This piece forms the front and right side of a furnace cabinet, 530 mm square outside and 578 mm tall, standing on a base whose top is the datum for heights. Measured from the cabinet's axis, it holds two upright steel tabs, 4 × 16 mm, rigidly in its foot 255.5 mm to the right, 212 mm forward and 200 mm back, which locate it on the base; at its top it takes two brackets for the cap, 253.5 mm to the right and 184 mm forward and back, adjustable sideways by 1.25 mm each way. A rear cover is screwed to it with three M4 screws 243 mm to the right, at 34, 289 and 544 mm, and the left side's sheet meets it 245 mm forward of the axis; its walls stay 60 mm clear of a warm casing of 200.3 mm radius, people push on it with up to 196 N, and 60 are needed a year.

Two walls have to stay flat and square under a push and give fixed places to tabs, brackets and cover. I make both from one sheet of 1.2 mm DC01, laser-cut, bent and powder-coated, so the front right corner is a bend and needs no weld.

The sheet also turns 20 mm round the front left corner. The seam to the left side then lies in a flat face, where it can be ground flush, and not on the edge.

Flanges 18 mm wide run along top and bottom. They stiffen the edges and hold the slots. The tab slots are 4.2 × 16.2 mm, only 0.1 mm clear all round, because these tabs are welded in and set the cabinet's place. The bracket slots are 7 × 4.5 mm, which lets an M4 screw move 1.5 mm each way where 1.25 mm is asked.

At the back a 35 mm return carries three 5.4 mm holes for pressed-in M4 nuts, so the cover comes off from outside.

CAD program (build123d, mm):

```python
"""Shell front. Front and right side in one sheet. z = 0 at half its height, 289 above the base's top; the front lies toward -y."""

from build123d import *

HALF = 265  # half the width and depth
BASE_TOP = 277
SHELL_TOP = 855
BASE_T = 1.5
SKIN_T = 1.2
SKIN_R = 2
SEAM = 0.2  # between sheet edges that are welded
SHELL_FLANGE, SHELL_RETURN, SHELL_LAP, RELIEF = 18, 35, 20, 1.2
CLEAR = {3: 3.4, 4: 4.5, 5: 5.5, 6: 6.6}
SLOT_M4 = 7
CLINCH_HOLE = {3: 4.2, 4: 5.4, 6: 8.7}
SHELL_SCREW_YS = (-212, 200)
TAB_W = 16
TAB_T = 4
SPACER_L = 6
TAB_X = HALF - BASE_T - SPACER_L - TAB_T / 2
COVER_SCREW_X, COVER_SCREW_ZS = 243, (-255, 0, 255)
LUG_Y = 184
LUG_SCREW_X = 253.5
CUT = Mode.SUBTRACT
Y = Vector(0, 1, 0)
Z = Vector(0, 0, 1)


def sheet_section(plane, points, t, r, blends=()):
    """Section of a bent sheet: the metal lies left of the line through the points; r is the inside radius, but for the blends (point, radius)."""
    line = [Vector(p) for p in points]
    ways = [(b - a).normalized() for a, b in zip(line, line[1:])]
    pairs = list(zip([ways[0], *ways], [*ways, ways[-1]]))
    other = [p + Z.cross(a + b) * (t / (1 + a.dot(b))) for p, (a, b) in zip(line, pairs)]
    with BuildSketch(plane) as section:
        Polygon(*line, *reversed(other), align=None)
        for point, p, q, (a, b) in list(zip(points, line, other, pairs))[1:-1]:
            inner, outer = (q, p) if a.cross(b).Z > 0 else (p, q)
            radius = dict(blends).get(point, r)
            fillet(section.vertices().sort_by_distance(inner)[0], radius)
            fillet(section.vertices().sort_by_distance(outer)[0], radius + t)
    return section.sketch


def holes(plane, places, d, depth):
    """Holes that reach depth to both sides of the plane."""
    with BuildSketch(plane) as pattern:
        with Locations(*places):
            Circle(d / 2)
    extrude(pattern.sketch, depth, both=True, mode=CUT)


def tab_slots(plane, play, depth):
    """Slots for the shell's tabs, in a flange at +x"""
    with BuildSketch(plane) as slots:
        with Locations(*[(TAB_X, y) for y in SHELL_SCREW_YS]):
            Rectangle(TAB_T + play, TAB_W + play)
    extrude(slots.sketch, depth, both=True, mode=CUT)


SHELL_H = SHELL_TOP - BASE_TOP
SKIN_BEND = SKIN_R + SKIN_T
FLANGE_END = HALF - SKIN_BEND - RELIEF


def shell_wall(plan):
    """The upright sheet; its corners stop short of the flanges"""
    extrude(sheet_section(Plane.XY, plan, SKIN_T, SKIN_R), SHELL_H / 2 - SKIN_BEND, both=True)


def shell_flanges(start, end):
    """The mitred top and bottom flanges of the wall at +x, from y = start to end."""
    top, tip = SHELL_H / 2, HALF - SHELL_FLANGE
    with BuildPart() as flanges:
        extrude(sheet_section(Plane.XZ.offset(-end), [(HALF, top - 2 * SKIN_BEND), (HALF, top), (tip, top)], SKIN_T, SKIN_R), end - start, dir=-Y)
        with BuildSketch():
            Polygon((2 * SEAM, 0), (HALF + 2 * SEAM, -HALF), (HALF + 2 * SEAM, HALF), align=None)
        extrude(amount=top, mode=Mode.INTERSECT)
        mirror(about=Plane.XY)
    return flanges.part


def lug_slots():
    """Slots across the top flange at +x, in which the lugs are set to the cap as it is bent and coated"""
    with BuildSketch(Plane.XY.offset(SHELL_H / 2)) as slots:
        with Locations((LUG_SCREW_X, -LUG_Y), (LUG_SCREW_X, LUG_Y)):
            SlotOverall(SLOT_M4, CLEAR[4])
    extrude(slots.sketch, -SKIN_T, mode=CUT)


plan = [(-HALF, SHELL_LAP - HALF), (-HALF, -HALF), (HALF, -HALF), (HALF, HALF), (HALF - SHELL_RETURN, HALF)]
with BuildPart() as shell:
    shell_wall(plan)
    for turn in (0, -90):
        add(shell_flanges(-FLANGE_END, FLANGE_END), rotation=(0, 0, turn))
    tab_slots(Plane.XY.offset(-SHELL_H / 2), SEAM, SKIN_T)
    lug_slots()
    holes(Plane.XZ.offset(-HALF), [(COVER_SCREW_X, z) for z in COVER_SCREW_ZS], CLINCH_HOLE[4], SKIN_T)

result = shell.part
```
